A power module needs a plate that carries 3.2 kW from four soldered ceramic plates into a heat sink flat to 0.05 mm. From the plate's centre, the solder areas are 48 × 56 mm at (±26, ±30.75), and M6 bolts hold it down at x ±62, y 0 and ±57. A housing of 140 × 130 mm sits on top and must cover it; its four M4 × 6 screws at (±62.5, ±43) pass through 2 mm of floor and washer first, and must not reach the cooling face. Cooling after soldering pulls that face hollow by an estimated 0.10 to 0.14 mm at the middle of the bolt rows, yet the paste must stay thin in the middle. The plate may weigh 850 g; 20,000 are needed a year.

Heat and solder both point to copper, nickel plated. The plate is 138 × 127 × 5 mm with R5 corners, 1 and 1.5 mm inside the housing's edge. It weighs about 745 g; 6 mm would add some 150 g and break the limit.

The cooling face is turned to a 9000 mm radius: 62² / 18,000 = 0.21 mm convex at the middle of the bolt rows. After soldering, 0.07 to 0.11 mm should remain, so the middle presses on the paste first.

The frame screws enter 4 mm. The crown removes 0.32 mm at their holes, so the tips stay about 0.7 mm short of the cooling face. The bolt holes are 7 mm for M6.

Blanking and piercing give the outline and bolt holes; facing, drilling and tapping follow. The outline and bolt holes are broken 0.3 mm on the housing side. The 0.6 mm break below survives the crown, which takes up to 0.47 mm at the corners.

The part in CadQuery (millimetres):

```python
"""Baseplate."""

import cadquery as cq

BOLT_ROWS, BOLT_PITCH, BOLT_HOLE = 124, 57, 7  # 140 x 130 module outline, for M6 bolts to the heat sink
PLATE_W, PLATE_L, PLATE_T, PLATE_R, EDGE_BREAK = 138, 127, 5, 5, 0.6
DEBURR = 0.3  # breaks the blanked edge and the bolt holes on the housing's side
CROWN_R = 9000  # 0.21 convex at the bolt rows as turned; soldering the substrates takes back about half
SCREW_X, SCREW_Y, SCREW_D = 62.5, 43, 4
BOLTS = [(s * BOLT_ROWS / 2, k * BOLT_PITCH) for s in (-1, 1) for k in (s, 0, -s)]
SCREWS = [(s * SCREW_X, k * SCREW_Y) for s in (-1, 1) for k in (s, -s)]

plate = (
    cq.Workplane("XY")
    .box(PLATE_W, PLATE_L, PLATE_T, centered=(True, True, False))
    .edges("|Z")
    .fillet(PLATE_R)
    .faces(">Z")
    .workplane(origin=(0, 0, 0))
    .pushPoints(BOLTS)
    .hole(BOLT_HOLE)
    .faces(">Z")
    .edges()
    .chamfer(DEBURR)
    .faces(">Z")
    .workplane(origin=(0, 0, 0))
    .pushPoints(SCREWS)
    .hole(SCREW_D)
    .faces("<Z")
    .edges()
    .chamfer(EDGE_BREAK)
)

crown = cq.Workplane("XZ", origin=(0, 0, CROWN_R)).sphere(CROWN_R)

result = plate.intersect(crown)
```
